This piece joins a bag-lifting rubber bellows to a robot's vacuum port. Heights start at the port face.

Port: G1/8, 10 mm deep, flat face 30 mm across, sealed by a 10 x 2.5 mm O-ring.

Rubber neck: end at height 5, bore 14.8 mm up to 9.5, then narrowing to 11.5 mm, inner face at 13.2. Outside it is 19.2 mm at the end. It goes on and off by hand, and bags must not catch its end.

A plug's foot, at 30.5, must travel at least 8 mm and stop on this piece with its 1.9 mm holes open: one central, six on a 5.6 mm circle, six on 11.2 mm.

Loads: 15 N pull, 10 N sideways at height 45, 31 N on the stop, spanner 3 N m, at worst 10. Hose bore 5.5 mm. Wet, -40 to 200 °C. Under 20 g; 5,000 a year.

The mass limit picks the metal: about 4.7 cm³ weighs 13 g in aluminium 6061-T6 and 40 g in brass. It is turned from bar, milled from both ends, drilled across and anodised.

The 12.5 mm stem stretches the neck's bore by 9% to seal. A 14 mm barb at height 13.8 catches 0.6 mm beyond the neck's inner face. A 20.4 mm socket hides the neck's end. Inside it the stem is 14.4 mm wide, so the cutter passes the barb.

The tip, at 20.5, gives 10 mm of travel. Its ring, 7.6 to 9.2 mm across, clears the holes by 0.05 mm if centred, and four 5 mm windows take the air from the outer holes.

The thread relief keeps 32 mm² round the 5.5 mm bore: about 200 MPa at 10 N m, of the 240 that it bears cold. Hot, 3 N m is the limit. Flats of 22 mm leave 0.8 mm beside the socket.

CAD program (FreeCAD, mm):

```python
"""Fitting. Stud, collar with spanner flats, socket for the neck, and a barbed stem with an open tip and four windows.

z = 0 at the end of the stud; the port face, from which the brief counts heights, is at z = 8.
"""

import math
import FreeCAD as App
import Part
from FreeCAD import Vector

THREAD_D = 9.728  # G1/8 male, ISO 228-1
STUD_L = 8  # seven turns, and the relief
STUD_CHAMFER = 0.7
RELIEF_D = 8.4  # 32 mm2 round the bore: 200 MPa at 10 N m on a greased thread, of the 240 that it bears
RELIEF_W = 1.5
RELIEF_R = 0.5
COLLAR_D = 26
COLLAR_CHAMFER = 0.8  # on the port's side
COLLAR_H = 5  # from the mounting shoulder to the seat of the rubber
FLATS = 22
FLATS_H = 8  # for a 22 mm open-end spanner; over them the collar stays round
SOCKET_D = 20.4  # clears the neck all round, so that air and water get out
SOCKET_DEPTH = 4.5
SOCKET_CHAMFER = 0.5  # leads the neck in, whose mouth has the same
STEM_D = 12.5
STEM_L = 8.8
STEM_ROOT_D = 14.4  # in the socket the stem is wider than its barb, which the cutter must pass
RAMP_ANGLE = 30  # of the step from the root to the stem, and of the step in the neck's bore
BARB_D = 14
BARB_LAND = 0.5
HEAD_L = 6.7
NOSE_D = 12  # from here a 45 degree nose leads the neck on
NOSE_R = 1
TIP_D = 9.2  # the plug lands on a ring between its inner and outer holes, so all thirteen stay open
TIP_BORE = 7.6  # the bore's countersink, which takes in the seven inner holes
BORE_D = 5.5  # as wide as an 8 x 5.5 hose
BORE_CHAMFER = 0.5
WINDOW_D = 5
WINDOW_WEB = 1  # left under the tip
EDGE = 0.3
SEAT_Z = STUD_L + COLLAR_H
RIM_Z = SEAT_Z + SOCKET_DEPTH
BARB_Z = SEAT_Z + STEM_L
TIP_Z = BARB_Z + HEAD_L
NOSE_Z = TIP_Z - (NOSE_D - TIP_D) / 2
WINDOW_Z = TIP_Z - WINDOW_WEB - WINDOW_D / 2
GROOVE_D = 10.5  # stretches the ring by 5%, so that it stays on
GROOVE_W = 3.3
GROOVE_DEPTH = 1.9


def tan(degrees):
    return math.tan(math.radians(degrees))


STEM_RAMP = (STEM_ROOT_D - STEM_D) / 2 * tan(RAMP_ANGLE)


def section(corners):
    """A section in the XZ plane through corners (r, z) or (r, z, radius)."""
    points = [Vector(corner[0], 0, corner[1]) for corner in corners]
    curves = []
    end = points[0]
    for i in range(1, len(points)):
        point = points[i]
        if len(corners[i]) == 3:
            radius = corners[i][2]
            back = (points[i - 1] - point).normalize()
            ahead = (points[(i + 1) % len(points)] - point).normalize()
            half = back.getAngle(ahead) / 2
            reach = radius / math.tan(half)
            middle = point + (back + ahead).normalize() * (radius / math.sin(half) - radius)
            start = point + back * reach
            curves.append(Part.LineSegment(end, start))
            end = point + ahead * reach
            curves.append(Part.Arc(start, middle, end))
        else:
            curves.append(Part.LineSegment(end, point))
            end = point
    curves.append(Part.LineSegment(end, points[0]))
    return Part.Face(Part.Wire([curve.toShape() for curve in curves]))


def turn(corners):
    """The section through the corners, revolved about the z axis."""
    return section(corners).revolve(Vector(0, 0, 0), Vector(0, 0, 1), 360)


relief_z = STUD_L - RELIEF_W
fitting = turn([
    (0, 0), (THREAD_D / 2 - STUD_CHAMFER, 0), (THREAD_D / 2, STUD_CHAMFER),
    (THREAD_D / 2, relief_z), (RELIEF_D / 2, relief_z, RELIEF_R), (RELIEF_D / 2, STUD_L, RELIEF_R),
    (COLLAR_D / 2 - COLLAR_CHAMFER, STUD_L), (COLLAR_D / 2, STUD_L + COLLAR_CHAMFER),
    (COLLAR_D / 2, RIM_Z - EDGE), (COLLAR_D / 2 - EDGE, RIM_Z),
    (STEM_ROOT_D / 2, RIM_Z), (STEM_D / 2, RIM_Z + STEM_RAMP), (STEM_D / 2, BARB_Z),
    (BARB_D / 2, BARB_Z), (BARB_D / 2, BARB_Z + BARB_LAND), (NOSE_D / 2, NOSE_Z, NOSE_R),
    (TIP_D / 2, TIP_Z), (0, TIP_Z)])
# socket for the neck, with a lead-in
fitting = fitting.cut(turn([
    (STEM_ROOT_D / 2, SEAT_Z), (SOCKET_D / 2, SEAT_Z), (SOCKET_D / 2, RIM_Z - SOCKET_CHAMFER),
    (SOCKET_D / 2 + SOCKET_CHAMFER, RIM_Z), (STEM_ROOT_D / 2, RIM_Z)]))
# groove for the O-ring
fitting = fitting.cut(turn([
    (GROOVE_D / 2, STUD_L), (GROOVE_D / 2 + GROOVE_W, STUD_L),
    (GROOVE_D / 2 + GROOVE_W, STUD_L + GROOVE_DEPTH), (GROOVE_D / 2, STUD_L + GROOVE_DEPTH)]))
# spanner flats
for x in (FLATS / 2, -FLATS / 2 - COLLAR_D):
    fitting = fitting.cut(Part.makeBox(COLLAR_D, COLLAR_D, FLATS_H, Vector(x, -COLLAR_D / 2, STUD_L)))
# air way: the bore right through, countersunk at both ends, and two holes across the head
fitting = fitting.cut(turn([
    (0, 0), (BORE_D / 2 + BORE_CHAMFER, 0), (BORE_D / 2, BORE_CHAMFER),
    (BORE_D / 2, TIP_Z - (TIP_BORE - BORE_D) / 2), (TIP_BORE / 2, TIP_Z), (0, TIP_Z)]))
for axis in (Vector(0, 1, 0), Vector(1, 0, 0)):
    fitting = fitting.cut(Part.makeCylinder(
        WINDOW_D / 2, 2 * BARB_D, Vector(0, 0, WINDOW_Z) - axis * BARB_D, axis))

result = fitting
Part.show(result)
```
